- Purpose: closes a robot's battery case and fixes the battery to the side frame. The battery slides in and out sideways.
- Datum: the centre of the case, x toward the rear.
- Case: 246 x 106 mm, with M3 threads at (±118, ±48).
- Frame: flat, with M5 threads at (±130, ±47.5). Two 7 mm guide pins stand at (130, ±18).
- Plug: its 20 mm neck comes through at (-38, 0) into a socket in the frame.
- Seal: a rubber gasket, squeezed from 1.2 to 1 mm, lies between case and plate, and round the plug.
- In the way as the battery comes out: a belt of 100 mm radius round a point 226 mm in front of the datum and 1 mm above it. A ledge lies 53.5 mm below the datum.
- The M5 screws must be reached from outside.
- Hosed down; 120 a year.

A flat plate is enough, so it is laser-cut from 3.04 mm 6061-T6, then drilled and countersunk in a jig. The thickness takes the sunk M3 heads, 1.9 mm deep, on the frame's side; they must lie flush, or the plate would rock on the frame.

The M3 screws are up to 236 mm apart, and between them some 0.04 N per mm of edge bows the free plate by the gasket's whole 0.2 mm of squeeze. The frame behind it keeps it straight. So the case is tight only while it is screwed to the robot, and a battery that has been taken out must not be hosed.

The four M5 screws sit outside the case, where a key reaches them. At the rear the plate simply runs on to x = 137. In front, the belt is in the way: its cleats reach x = -126. The plate therefore ends at -123 in the middle, and only two 11 mm high ears go on to -135.5. Their rounded corners pass the belt by about 1 mm.

The guide pins get 7.3 mm holes, loose enough to slide over while they lead the plug home. The plug's hole is 20.2 mm, and so centres the battery pack while it is glued into its case.

The part in build123d (millimetres):

```python
"""Battery plate; z = 0 is its face on the frame, and z runs outward to the case. In front it has two ears, between which the belt passes as the battery is drawn out."""

from build123d import *

CLEARANCE = {2: 2.2, 2.5: 2.9, 3: 3.4, 4: 4.5, 5: 5.5, 6: 6.6}
SUNK_HEAD = 2.24  # ISO 10642 head, in thread diameters
BATTERY_SIZE = (246, 106, 70)
BATTERY_PLATE_T = 3.04
BATTERY_EARS, BATTERY_EAR_R = [(x, y) for x in (-130, 130) for y in (-47.5, 47.5)], 5.5
BATTERY_PINS = [(130, -18), (130, 18)]
BATTERY_PIN = (7, 20)
BATTERY_SCREWS = [(x, y) for x in (-118, 118) for y in (-48, 48)]
BATTERY_PLUG_X = -38
X, Y, Z = Vector(1, 0, 0), Vector(0, 1, 0), Vector(0, 0, 1)
CUT = Mode.SUBTRACT
HANGING = (Align.CENTER, Align.CENTER, Align.MAX)


def on(axis, level, spots, middle=(0, 0)):
    """Points on a face across that axis; spots give the two other coordinates in the order x, y, z."""
    k = "xyz".index(axis)
    return [Vector(*flat[:k], level, *flat[k:]) for flat in ((a + middle[0], b + middle[1]) for a, b in spots)]


def outline(*corners):
    """A polygon; a third number rounds that corner."""
    with BuildSketch() as sketch:
        Polygon(*[c[:2] for c in corners], align=None)
        for x, y, r in (c for c in corners if len(c) > 2 and c[2]):
            fillet(sketch.vertices().sort_by_distance((x, y))[0], r)
    return sketch.sketch


def extrude_along(axis, sketch, start, end, mode=Mode.ADD):
    plane = {"x": Plane.YZ.offset(start), "y": Plane.XZ.offset(-start), "z": Plane.XY.offset(start)}[axis]
    extrude(plane * sketch, amount=end - start, dir={"x": X, "y": Y, "z": Z}[axis], mode=mode)


def mouths(spots, out):
    return Locations(*[Plane(p, z_dir=out).location for p in spots])


def drill(spots, out, d, depth):
    with mouths(spots, out):
        Cylinder(d / 2, depth, align=HANGING, mode=CUT)


def countersink(spots, out, m, depth):
    drill(spots, out, CLEARANCE[m], depth)
    with mouths(spots, out):
        Cone(m / 2, SUNK_HEAD * m / 2, (SUNK_HEAD - 1) * m / 2, align=HANGING, mode=CUT)


BATTERY_PLUG_D = 20

(length, height, _), r = BATTERY_SIZE, BATTERY_EAR_R
end, waist = BATTERY_EARS[-1][0] + r, height / 2 - 2 * r
half = [(-length / 2, waist, 2), (-end, waist, r - 0.5), (-end, height / 2, r - 0.5), (end + 1.5, height / 2, 6)]
with BuildPart() as plate:
    extrude_along("z", outline(*[(x, -y, c) for x, y, c in half], *half[::-1]), 0, BATTERY_PLATE_T)
    drill(on("z", 0, BATTERY_EARS), -Z, CLEARANCE[5], BATTERY_PLATE_T)
    drill(on("z", 0, BATTERY_PINS), -Z, BATTERY_PIN[0] + 0.3, BATTERY_PLATE_T)
    drill([(BATTERY_PLUG_X, 0, 0)], -Z, BATTERY_PLUG_D + 0.2, BATTERY_PLATE_T)  # locates the pack while its glue sets
    countersink(on("z", 0, BATTERY_SCREWS), -Z, 3, BATTERY_PLATE_T)

result = plate.part
```
